This part carries the needle of a single-use injection device, with its cap and hinged safety shield. Datum: centre of its rear mouth, distances forwards.

- Syringe side: ISO 80369-7 male lock, cone seated 5.9 mm deep, collar ending at 3.1. Pull 35 N.
- Steel needle tube: 0.8 across, 45.2 long, rear end at 12, at least 32 free. It bears 44 N. Only medical plastic and steel may touch the drug.
- Cap: spigot 6.95 outside, 5.9 bore, 4.5 long, shoulder at 17.5. Pull-off 5 to 20 N.
- Shield: pivot bar 2.0 across, 4.5 free between its hangers, at 12.2 and 5.4 below the axis. It must stay at any angle. When shut, its two ears, 8.5 apart, rest at 11.3 and must be held there; a crosswise rest must be stopped at about 20, 1.9 below the axis.

The colour is green, for 21 gauge. Quantity: 5,000,000 yearly.

Snaps, a friction hinge and a luer cone in one piece point to moulded medical polypropylene, which bends without cracking. The cone is 7.8 mm deep with 6% taper.

The needle is pressed into a 3 mm seat, 0.03 under its size, which aims it and stops adhesive from reaching the drug. Ahead lies a 6 mm deep well for the bond: 44 N gives 2.9 MPa on the tube. Two rings key the bead, since polypropylene bonds poorly. They can't hold it alone: their steps total 0.6 mm², on which 44 N presses with about 72 MPa, and the plastic yields near 30. So the well must be plasma-treated before gluing; its wall then shares the load at about 1.2 MPa.

Three ribs in the 7.1 mm cap socket grip the spigot by 0.25 on diameter. The central post runs on to 21 mm, so the shield's rest lands on it.

The hook's bore is 1.92, so friction holds the 2.0 bar. A sloping keeper leaves a gap of about 1.7 before the hook, which the bar must snap past. Side ribs 9.4 across catch the ears by about 0.45 a side.

The model, in FreeCAD:

```python
"""Hub."""

import math
import FreeCAD as App
import Part
from FreeCAD import Vector

PLAY = 0.15
LUER_TAPER = 0.06
LUER_MOUTH_D = 4.29
LUER_DEPTH = 7.8
LUG_D, LUG_T, LUG_W, LUG_X, FLANK = 7.78, 1.05, 3.2, 0.25, math.tan(math.radians(12))
DUCT_D = 1.2
BASE_D, SLEEVE_D, RING_D, DRUM_D, FRONT_D, HUB_FLAT = 6.5, 5.7, 8.7, 8.2, 9.2, 4.15
BASE_L, RING_X, DRUM_X, FRONT_X, HUB_END = 1.8, 8.8, 11.6, 15.8, 17.5
DETENT_Y, DETENT_L, DETENT_H = 4.8, 1.1, 6.6
SOCKET_D, SOCKET_X, POST_D, NOSE_D, NOSE_X = 7.1, 9.8, 5, 3.7, 21
WELL_D, WELL_L, SEAT_L, SEAT_GRIP = 2.2, 6, 3, 0.03  # the seat aims the cannula and keeps the adhesive from the drug
WELL_RINGS, WELL_KEY = [(4.4, 1), (2.6, 0.9)], 0.05
PIVOT_X, PIVOT_DROP, BAR_D, HOOK_R, HOOK_W = 12.2, 5.4, 2, 2, 4.2
BAR_GRIP, HOOK_MOUTH, HOOK_LIP = 0.08, 1.8, 1.5
KEEPER_X, KEEPER_DROP, KEEPER_END, KEEPER_T = 5.3, 3.9, (8.8, -6.1), 0.55
CANNULA_D = 0.8
CANNULA_X = NOSE_X - WELL_L - SEAT_L
SPIGOT_L = 4.5
SPIGOT_D = SOCKET_D - PLAY
SPIGOT_GRIP, GRIP_X, GRIP_W = 0.25, 15.2, 0.6


def outline(rows):
    """A face through the rows; a third number rounds that corner."""
    points = [Vector(row[0], row[1], 0) for row in rows]
    corners = []
    for i, row in enumerate(rows):
        point = points[i]
        if len(row) > 2:
            radius = row[2]
            back = (points[i - 1] - point).normalize()
            ahead = (points[(i + 1) % len(points)] - point).normalize()
            half = back.getAngle(ahead) / 2
            reach = radius / math.tan(half)
            middle = point + (back + ahead).normalize() * (radius / math.sin(half) - radius)
            corners.append([point + back * reach, middle, point + ahead * reach])
        else:
            corners.append([point])
    edges = []
    for i, corner in enumerate(corners):
        edges.append(Part.LineSegment(corners[i - 1][-1], corner[0]).toShape())
        if len(corner) == 3:
            edges.append(Part.Arc(*corner).toShape())
    return Part.Face(Part.Wire(edges))


def both_sides(rows):
    """The rows, and back along their mirror image."""
    return rows + [(x, -y, *radius) for x, y, *radius in reversed(rows)]


def lathe(face):
    """The face revolved about the X axis."""
    return face.revolve(Vector(0, 0, 0), Vector(1, 0, 0), 360)


def slab(face, width):
    """The face extruded to the width, half of it each way."""
    return face.translated(Vector(0, 0, -width / 2)).extrude(Vector(0, 0, width))


def turned(shape, angle):
    """A copy of the shape, turned about the X axis."""
    return shape.rotated(Vector(0, 0, 0), Vector(1, 0, 0), angle)


def luer_socket():
    """Half section of the ISO 80369-7 female cone, from its floor out to the mouth at x = 0."""
    mouth, lead_in = LUER_MOUTH_D / 2, 0.15
    return [(LUER_DEPTH, mouth - LUER_DEPTH * LUER_TAPER / 2), (lead_in, mouth - lead_in * LUER_TAPER / 2), (0, mouth + lead_in)]


def flank(x, width):
    """The plan of a right-hand thread's flank where it crosses the top at x."""
    return [(x - y * FLANK, y) for y in (-width / 2, width / 2)]


def well():
    """Half section of the adhesive's well, from its mouth down to the cannula's seat at x = 0; two rings key the adhesive in."""
    mouth = WELL_D / 2
    rings = [row for x, r in WELL_RINGS for row in ((x, r), (x - 0.2, r + WELL_KEY))]
    return [(WELL_L, mouth), *rings, (0.6, mouth - 0.3), (0, CANNULA_D / 2 + 0.05)]


def post():
    """Half section of the hub's post, which carries the cannula and stops the shield."""
    return outline([(SOCKET_X - 0.2, 0), (SOCKET_X - 0.2, POST_D / 2), (NOSE_X, NOSE_D / 2, 0.15), (NOSE_X, 0)])


seat, shoulder = (CANNULA_D - SEAT_GRIP) / 2, CANNULA_D / 2 - 0.1
hub = lathe(outline([(0, 0), (0, BASE_D / 2), (BASE_L, BASE_D / 2), (BASE_L + 0.3, SLEEVE_D / 2), (RING_X, SLEEVE_D / 2, 0.4),
                     (RING_X + 0.1, RING_D / 2, 0.5), (DRUM_X, RING_D / 2), (DRUM_X + 0.2, DRUM_D / 2), (FRONT_X - 0.5, DRUM_D / 2, 1),
                     (FRONT_X, FRONT_D / 2, 0.4), (HUB_END, FRONT_D / 2, 0.3), (HUB_END, 0)]))

# Flats that the shield's ears pass, and side pads that end in the detent ribs
hub = hub.common(Part.makeBox(3 * NOSE_X, 2 * HUB_FLAT, 2 * FRONT_D, Vector(-1.5 * NOSE_X, -HUB_FLAT, -FRONT_D)))
pad = [(RING_X + 0.5, HUB_FLAT), (DRUM_X, HUB_FLAT), (DRUM_X + 0.25, DETENT_Y, 0.1), (DRUM_X + DETENT_L, HUB_FLAT - 0.2)]
hub = hub.fuse(slab(outline(both_sides(pad)), DETENT_H)).removeSplitter()

# Lugs of the ISO 80369-7 female lock, slanted to the collar's thread
lug = outline(flank(LUG_X + LUG_T, LUG_W) + flank(LUG_X, LUG_W)[::-1])
lug = lug.translated(Vector(0, 0, 1)).extrude(Vector(0, 0, LUG_D))
lug = lug.common(lathe(outline([(0, 0), (0, LUG_D / 2), (RING_X, LUG_D / 2), (RING_X, 0)])))
hub = hub.multiFuse([lug, turned(lug, 180)]).removeSplitter()

# Hinge hook, open to the rear, and the sloping keeper that the bar snaps past
sides = Part.makePolygon([Vector(-HOOK_R, 0, 0), Vector(-HOOK_R, HOOK_R + 0.2, 0), Vector(HOOK_R, HOOK_R + 0.2, 0), Vector(HOOK_R, 0, 0)])
bend = Part.Arc(Vector(HOOK_R, 0, 0), Vector(0, -HOOK_R, 0), Vector(-HOOK_R, 0, 0)).toShape()
hook = slab(Part.Face(Part.Wire(sides.Edges + [bend])), HOOK_W)
lip = outline([(0, 0), (-HOOK_LIP, 0), (-HOOK_LIP, 0.45 - HOOK_R), (-0.6, 0.1 - HOOK_R)])
hook = hook.fuse(slab(lip, HOOK_W)).removeSplitter()

bar = (BAR_D - BAR_GRIP) / 2
neck = -math.sqrt(bar ** 2 - (HOOK_MOUTH / 2) ** 2)
throat = [(neck, HOOK_MOUTH / 2), (-0.6, HOOK_MOUTH / 2), (-HOOK_LIP, BAR_D / 2 + 0.1), (-HOOK_LIP, HOOK_R + 1), (-HOOK_R - 1, HOOK_R + 1)]
sides = Part.makePolygon([Vector(x, y, 0) for x, y in both_sides(throat)])
bend = Part.Arc(Vector(neck, -HOOK_MOUTH / 2, 0), Vector(bar, 0, 0), Vector(neck, HOOK_MOUTH / 2, 0)).toShape()
hook = hook.cut(slab(Part.Face(Part.Wire(sides.Edges + [bend])), 2 * HOOK_W)).removeSplitter()
hook = turned(hook.translated(Vector(PIVOT_X, -PIVOT_DROP, 0)), 90)

stem = Part.makeBox(KEEPER_T + 0.1, HOOK_W, KEEPER_DROP + 0.1, Vector(KEEPER_X, -HOOK_W / 2, -KEEPER_DROP - 0.1))
start, end = Vector(KEEPER_X, -KEEPER_DROP, 0), Vector(KEEPER_END[0], KEEPER_END[1], 0)
along = (end - start).normalize() * (KEEPER_T / 2)
across = Vector(-along.y, along.x, 0)
slope = Part.Wire([
    Part.LineSegment(start + across, end + across).toShape(),
    Part.Arc(end + across, end + along, end - across).toShape(),
    Part.LineSegment(end - across, start - across).toShape(),
    Part.Arc(start - across, start - along, start + across).toShape(),
])
keeper = stem.fuse(turned(slab(Part.Face(slope), HOOK_W), 90)).removeSplitter()
hub = hub.multiFuse([hook, keeper]).removeSplitter()

# Socket for the cap, round the cannula's post
socket = lathe(outline([(SOCKET_X, 0), (SOCKET_X, SOCKET_D / 2 - 0.1, 0.3), (HUB_END - SPIGOT_L, SOCKET_D / 2), (HUB_END - 0.3, SOCKET_D / 2),
                        (HUB_END, SOCKET_D / 2 + 0.2), (HUB_END, 0)]))
hub = hub.cut(turned(socket, 270))  # its seam lies under a rib
hub = hub.fuse(lathe(post())).removeSplitter()

# Three ribs that grip the cap's spigot near its thin end
crest, wall = (SPIGOT_D - SPIGOT_GRIP) / 2, SOCKET_D / 2 + 0.1
rib = slab(outline([(SOCKET_X - 0.2, crest), (GRIP_X, crest), (GRIP_X + 0.8, wall), (SOCKET_X - 0.2, wall)]), GRIP_W)
hub = hub.multiFuse([turned(rib, 90 + turn) for turn in (60, 180, 300)]).removeSplitter()

# Female cone, duct, the cannula's seat and the well for its adhesive
bore = lathe(outline([(0, 0), (NOSE_X, 0), *[(NOSE_X - WELL_L + x, r) for x, r in well()], (CANNULA_X + SEAT_L - 0.2, seat), (CANNULA_X, seat),
                      (CANNULA_X, shoulder), (CANNULA_X - 0.5, shoulder), (RING_X, DUCT_D), *luer_socket()]))
hub = hub.cut(bore).removeSplitter()

result = hub
Part.show(result)
```
